A small camera tilts in a drum under a drone's nose. Please design the rear half of that drum; the front half holds the camera.

Take the tilt axis as x, with the lens toward -y and z up. The halves meet at y = 0, where the front has holes 1.6 mm wide and 2.4 mm deep at x = ±13.9. The drum turns in 7.7 mm bores at x = ±8.8 to ±11.2. They are split level with the axis, so the finished drum is laid in one half before the other closes on it. A rubber ring, 6 mm bore and 1 mm cord, sits at x = ±10 and gives the friction.

Fixed ribs at x = ±7.1 to ±9.1 limit the tilt. One face, at y = 2.42, stops the drum level; the other, at y = -5.11, stops it 45° down. Both hang above the axis, the first down to z = 7.1, the other to z = 5.4. A 6 mm wide ribbon leaves rearward at z = -3.3. There is 9.1 mm of room above the axis and 10.5 mm behind. A finger turns it. We make 100,000 a year.

The half drum is an ABS moulding, drawn straight off the plane where the halves meet. Two 1.5 mm pegs line it up with the front half for gluing.

Its journals are 7.5 mm across, with a groove down to 6 mm for each ring. A ring then stands 8 mm across in a 7.7 mm bore: 0.15 mm of squeeze on a 1 mm cord, enough to hold a light camera yet turn by finger.

A lug beside each journal works both stops. It is 2.4 mm thick, so its rear face meets the rib when level. Its front face is cut at 45 degrees; tilted fully down, that face stands upright and lands flat on the other rib. The lug's corner swings at 8.7 mm radius, inside the 9.1 mm available.

The middle is hollow, with a wall of about 1 mm. An 8 x 1.4 mm slot lets the ribbon out, low at the rear.

CAD program (OpenSCAD, mm):

```openscad
// Camera back.

$fn = 96;

SIDES = [1, -1];  // left, right; the nose points to -y
DRAFT = 1;
TILT_RANGE = 45;
JOURNAL_D = 7.5;
RING_X = 10;
RING_BORE = 6;
RING_GROOVE = [[RING_X - 0.7, JOURNAL_D / 2], [RING_X - 0.65, RING_BORE / 2], [RING_X + 0.65, RING_BORE / 2], [RING_X + 0.7, JOURNAL_D / 2]];
DRUM = concat(
    [[6.2, 6.9], [6.4, 6.4], [6.9, 6.4], [7, 7.2], [8.4, 7.2], [8.6, JOURNAL_D / 2]],
    RING_GROOVE,
    [[11.4, JOURNAL_D / 2], [11.6, 5.6], [13.1, 5.6], [13.3, 4.9], [15, 4.7]]
);
DRUM_ROOM = [[5.8, 5.85], [6, 5.3], [7.3, 5.3], [7.5, 1.8], [12.6, 1.8], [12.7, 3.7], [14.3, 3.6], [15, 1.8]];
DRUM_END = 16.5;
DRUM_PEG_X = 13.9;
LUG = [7.05, 8.35, 2.4, 8.4];  // tilt stop: from x, to x, thick, high
EPS = 0.01;

function lean(height, angle = DRAFT) = abs(height) * tan(angle);

// Points after a, up to and including b, on an arc that bulges to the left.
function sagitta_arc(a, b, sagitta, steps = 24) =
    let (
        chord = norm(b - a),
        r = (chord * chord / 4 + sagitta * sagitta) / (2 * sagitta),
        left = [a.y - b.y, b.x - a.x] / chord,
        centre = (a + b) / 2 - left * (r - sagitta),
        start = atan2(a.y - centre.y, a.x - centre.x),
        sweep = 2 * asin(chord / 2 / r)
    )
    concat(
        [for (i = [1 : steps - 1])
            let (t = start - sweep * i / steps)
            centre + r * [cos(t), sin(t)]],
        [b]
    );

// Revolves a rim of [x, radius] points and its mirror image about the x axis.
module revolved(rim) {
    rotate([0, 90, 0])
        rotate_extrude()
            polygon(concat(
                [for (p = rim) [p.y, p.x]],
                [for (i = [len(rim) - 1 : -1 : 0]) [rim[i].y, -rim[i].x]]
            ));
}

module drum_form(hollow = false) {
    if (hollow)
        revolved(concat(DRUM_ROOM, [[15, 0]]));
    else
        revolved(concat(DRUM, sagitta_arc(DRUM[len(DRUM) - 1], [DRUM_END, 0], 0.55)));
}

// A round feature of the camera, along y, from y0 down to y1.
module along_lens(d, y0, y1, draft = DRAFT) {
    translate([0, y0, 0])
        rotate([90, 0, 0])
            cylinder(h = y0 - y1, r1 = d / 2, r2 = d / 2 - lean(y0 - y1, draft));
}

module pegs() {
    for (s = SIDES)
        translate([s * DRUM_PEG_X, 0, 0])
            children();
}

module room() {
    difference() {
        drum_form(hollow = true);
        pegs() along_lens(4, 6, -1);
    }
}

module lugs() {
    ring = DRUM[3].y;
    for (s = SIDES)
        translate([s * (LUG[0] + LUG[1]) / 2, 0, 0])
            rotate([90, 0, 90])
                linear_extrude(LUG[1] - LUG[0], center = true)
                    polygon([
                        [-lean(1, TILT_RANGE), ring - 1],
                        [LUG[2], ring - 1],
                        [LUG[2], LUG[3]],
                        [lean(LUG[3] - ring, TILT_RANGE), LUG[3]]
                    ]);
}

module back() {
    difference() {
        union() {
            intersection() {
                difference() {
                    union() {
                        drum_form();
                        lugs();
                    }
                    room();
                }
                translate([-20, 0, -20]) cube([40, 20, 40]);
            }
            pegs() along_lens(1.5, EPS, -2, draft = 0);
        }
        translate([-4, 2, -4]) cube([8, 7, 1.4]);  // ribbon slot
    }
}

back();
```
